A pair of angular-contact bearings takes the thrust of a ball screw. They sit in an aluminium block, and this part keeps them there. It also guides the motor plate, which slides on it when the belt is tensioned.

Measured from the block's face, on the screw axis:
- The bearings are 26 mm outside and stand 0.6 mm proud; with width tolerances, as little as 0.1. The outer race's flat face runs from 21.6 to 26 mm diameter. Inside it, the inner race turns, 15 mm outside.
- A 14 mm spacer turns with the shaft, and a locknut 19.2 mm across begins at 5.1 mm.
- The block has four M3 threads, 7 mm deep, on a 34 mm circle.
- The motor plate lies on the block and has a slot 42.05 mm wide.

Peak thrust is 2,150 N, outward in the worst case. Four hundred are needed each year.

Thrust, rotating neighbours and the plate's slot set nearly every diameter. The part is a flat ring, turned in free-cutting steel, drilled and blackened.

- Outside it is 41.95 mm, for 0.1 mm of play in the slot. A 0.3 mm chamfer leads the plate on.
- The 20 mm bore covers the whole flat face of the outer race and clears the inner race by 2.5 mm and the spacer by 3 mm all round.
- It is 4 mm thick. Lying on bearings 0.6 mm proud, it ends at 4.6, half a millimetre below the locknut. It never touches the block, so the screws always clamp the bearings.
- Four countersunk M3 screws finish flush. Each carries 2,150 / 4 = 538 N, or 107 MPa on 5.03 mm², before preload.

The weak place is the rim: outside each 6.7 mm countersink only 0.3 mm of steel remains at the surface, beside the chamfer.

The part in CadQuery (millimetres):

```python
"""Large bearing ring."""

import cadquery as cq

CLEARANCE = {2.5: 2.9, 3: 3.4, 4: 4.5, 5: 5.5, 6: 6.6}
SUNK_HEAD = 2.24  # ISO 10642, times the thread
RING = 42
RING_T = 4
RING_BORE = 20
RING_CIRCLE = 17
RING_SCREW = 3


def make_bearing_ring():
    """Holds the outer races of the bearings, and guides the motor plate. z = 0 is its face on the bearings, 0.6 outside the block's; z points outward."""
    return (
        cq.Workplane("XY")
        .circle(RING / 2 - 0.025)
        .circle(RING_BORE / 2)
        .extrude(RING_T)
        .faces(">Z")
        .edges(cq.selectors.RadiusNthSelector(-1))
        .chamfer(0.3)
        .faces(">Z")
        .workplane(origin=(0, 0, RING_T))
        .polarArray(RING_CIRCLE, 0, 360, 4)
        .cskHole(CLEARANCE[RING_SCREW], round(SUNK_HEAD * RING_SCREW, 2), 90)
    )


result = make_bearing_ring()
```
